Inside the upright tube of a stand's base, a compression spring needs something to stand on. The tube's bore is 29 mm. The spring is 26 mm outside, wound from 2.5 mm wire, and its lower end sits 15 mm above the tube's bottom edge. It presses down with 67 N, rising to 116 N each time a leg is released. A 4 mm slotted spring pin (ISO 8752, 4.4 to 4.6 mm across before it is driven), pressed into 4 mm holes in both tube walls 7.5 mm above the bottom edge, crosses the bore and has to hold the part up. The pin is driven in after the part is in place, and should grip only the tube. Rainwater running down the tube has to get past. Nothing may hang below the tube. Quantity: 3,000 a year.

A plain slug is enough: 28 mm aluminium bar, cut 13 mm long, with one cross hole a little below mid-height. Its lower face then lies 2 mm up inside the tube, and its top face carries the whole spring.

The 28 mm diameter leaves 0.5 mm all round in the bore, which lets water through and still keeps the spring's full 26 mm supported. The cross hole is 4.8 mm: between the tube's walls the pin springs open to 4.4 mm or more, and would grip the part as well in a 4.3 mm hole. The part settles on the pin by up to (4.8 - 4.4) / 2 = 0.2 mm, so the hole's axis lies 7.7 mm below the top face, which puts the spring's end 15 mm above the tube's bottom edge. Free on its pin, the part can also rock in the bore by nearly 5 degrees, which lowers its edge by 14 x sin 5° = 1.2 mm. A part 15 mm long, flush with the tube's end, would then hang out by about 1 mm; this one, 2 mm up, stays inside. Put in upside down, it would hang out by up to 0.4 mm even when level, so its lower edge has a 0.5 mm chamfer, to show which way up it goes. The load hardly matters: 116 N on a 4 by 28 mm bearing area is about 1 MPa. Aluminium won't rust in the wet tube, and the part needs no coating.

The model, in FreeCAD:

```python
"""Spring seat. The origin is on the pin's axis, 7.5 mm above the tube's bottom edge; z points up."""

import FreeCAD as App
import Part
from FreeCAD import Vector

SEAT_D = 28
SEAT_L = 13
SEAT_TOP = 7.5  # above the pin's axis; the lower face stays inside the tube even when the part rocks
SEAT_CHAMFER = 0.5  # marks the lower end
SEAT_PIN_D = 4
SEAT_PIN_PLAY = 0.8  # over the pin's nominal size, as the pin springs open to 4.4 mm or more
SEAT_SETTLING = 0.2  # the part rests on the pin, with the hole's axis this far below the pin's

seat = Part.makeCylinder(SEAT_D / 2, SEAT_L, Vector(0, 0, SEAT_TOP - SEAT_L))
lower_edge = min(seat.Edges, key=lambda edge: edge.CenterOfMass.z)
seat = seat.makeChamfer(SEAT_CHAMFER, [lower_edge])

pin_hole = Part.makeCylinder(
    (SEAT_PIN_D + SEAT_PIN_PLAY) / 2,
    SEAT_D + 2,
    Vector(0, -SEAT_D / 2 - 1, -SEAT_SETTLING),
    Vector(0, 1, 0),
)

result = seat.cut(pin_hole)
Part.show(result)
```
